- Grey armour on the outside of a toy robot's right forearm, reaching forward over the hand.
- Datum: the forearm's front edge on its centre line, at its flat outer face; mm.
- Forearm: 13.6 high, its outer face flat over the middle 10.2 and bevelled beyond, with two 2.5 holes, 13.3 behind the edge, 3 above and 3 below the centre line. The wall there is 1.5 thick.
- Hand: reaches 16 ahead of the edge; its outer face lies 2 below the forearm's.
- Elbow: axis square to the face, 20.5 behind the edge. The forearm swings its front end up by 90°, and the upper arm's flat end stands 6.9 behind that axis.
- Free height above the face: 6.5.
- Fingers will press on the overhanging tip.
- 50,000 a year.

A flat plate is enough here, and its grey colour makes it a piece of its own. It is injection moulded in ABS, 2.2 mm thick, with edges sloped 10°. Two 2.4 mm pegs, 1.5 mm long, locate it in the forearm's holes, flush with the inside of the wall, and cement holds it.

It runs from 14 mm ahead of the edge to 20 mm behind it, and thins toward the tip, to 1.2 mm. Such a tip would bend under a finger, so a small rib beneath it ends 0.3 mm above the hand and rests there when pressed.

The elbow shapes the rear end. As the forearm swings up, the plate's upper corner turns toward the upper arm, which is 6.9 mm from the axis. I keep that corner 5.8 mm above the centre line, so it passes. The lower corner turns away and may reach 7.7 mm, which covers the forearm's lower edge.

The part in build123d (millimetres):

```python
"""Arm guard right, drawn where it sits in the toy: the brief's datum is at (159, 0, -33.5).
X runs back toward the elbow, Y up, and the outside of the arm faces -Z. The left guard is built first, then mirrored."""

import math
from functools import cache
from build123d import *

THIN = 1.5
DRAFT, RIB_DRAFT = 2, 0.6
PEG_D = 2.4
ARM_MID = 26
ELBOW_X = 179.5
FOREARM_X = 159
FOREARM_W = 33.5
FIST_X = 143
FIST_T = 5.5
ARM_GUARD = [(145, -6.2), (169, -5.9), (179, -7.7), (179, 5.8), (169.5, 5.3), (169.5, 1), (167.3, 1), (167.3, 5.2), (145, -2.2)]
ARM_GUARD_PEGS = [(172.3, 3), (172.3, -3)]


def rect(x0, x1, y0, y1):
    return [(x0, y0), (x1, y0), (x1, y1), (x0, y1)]


def along_y(a, b):
    """The facet through two (x, z) points that runs along Y."""
    return (a[0], 0, a[1]), (a[0], 100, a[1]), (b[0], 0, b[1])


def facet_plane(facet, inside):
    """The plane of a facet, its normal pointing away from the point inside."""
    a, b, c = map(Vector, facet)
    normal = (b - a).cross(c - a).normalized()
    return Plane(a, z_dir=normal if normal.dot(a - Vector(inside)) > 0 else -normal)


def sketch(outline, inset=0):
    """The face of an outline, its edges moved inward by inset."""
    if sum(a[0] * b[1] - b[0] * a[1] for a, b in zip(outline, [*outline[1:], outline[0]])) < 0:
        outline = outline[::-1]
    points, corners = [Vector(p[:2]) for p in outline], []
    for k, point in enumerate(points):
        a, b = (point - points[k - 1]).normalized(), (points[(k + 1) % len(points)] - point).normalized()
        place = point + Vector(-a.Y - b.Y, a.X + b.X) * (inset / (1 + a.dot(b)))
        corners.append((place, outline[k][2] - inset * math.copysign(1, a.cross(b).Z) if len(outline[k]) > 2 else 0))
    with BuildSketch() as shape:
        Polygon(*(place for place, _ in corners), align=None)
        for place, radius in corners:
            if radius > 0.75:
                fillet(shape.vertices().sort_by_distance(place)[0], radius)
    return shape.face()


def pad(outline, base, top, wall=0, facets=(), rounds=(), taper=DRAFT):
    """An outline extruded from base to top with draft, cut by facets, and rounded at the edges (near this point, radius).
    With wall: the room inside it, open at the base."""
    way = math.copysign(1, top - base)
    face = Pos(0, 0, base) * sketch(outline, wall)
    with BuildPart() as part:
        extrude(face, amount=abs(top - base) - wall, dir=(0, 0, way))
        if taper:
            draft([f for f in part.faces() if abs(f.normal_at().Z) < 0.5], Plane((0, 0, base), z_dir=(0, 0, way)), taper)
        for near, radius in rounds:
            fillet(part.edges().sort_by_distance(near)[0], radius - wall)
        for facet in facets:
            split(bisect_by=facet_plane(facet, face.center()).offset(-wall), keep=Keep.BOTTOM)
    return part.solid()


def rib(x0, x1, y0, y1, tip, root):
    """A rib or a slot of these sizes at its tip, thicker toward its root."""
    return pad(rect(x0, x1, y0, y1), tip, root, taper=-RIB_DRAFT)


def post(at, d, tip, root, taper=RIB_DRAFT):
    """A boss, peg or cored hole of diameter d at its tip, thicker toward its root."""
    plane, length = Plane((*at, tip), z_dir=(0, 0, root - tip)), abs(root - tip)
    if not taper:
        return Solid.make_cylinder(d / 2, length, plane)
    return Solid.make_cone(d / 2, d / 2 + length * math.tan(math.radians(taper)), length, plane)


def pin(at, d, z0, z1):
    """A short peg or a hole, without draft."""
    return post(at, d, z0, z1, 0)


def block(x0, x1, y0, y1, z0, z1):
    return Solid.make_box(x1 - x0, y1 - y0, z1 - z0, Plane((x0, y0, z0)))


@cache
def make_arm_guard_left():
    with BuildPart() as part:
        add(pad(ARM_GUARD, FOREARM_W, FOREARM_W + 2.2, facets=[along_y((ARM_GUARD[0][0], FOREARM_W + 1.2), (FOREARM_X, FOREARM_W + 2.2))], taper=10))
        add(block(ELBOW_X - 4.5, ELBOW_X, -0.9, -0.1, FOREARM_W + 1.6, FOREARM_W + 3), mode=Mode.SUBTRACT)
        add([pin(at, PEG_D, FOREARM_W - THIN, FOREARM_W) for at in ARM_GUARD_PEGS])
        add(rib(FIST_X + 5, FIST_X + 6.4, -5.3, -2.4, ARM_MID + FIST_T + 0.3, FOREARM_W))  # rests on the fist when the tip is pressed
    return part.part


piece = make_arm_guard_left()

with BuildPart() as part:
    add(piece)
    mirror(about=Plane.XY, mode=Mode.REPLACE)

result = part.part
```
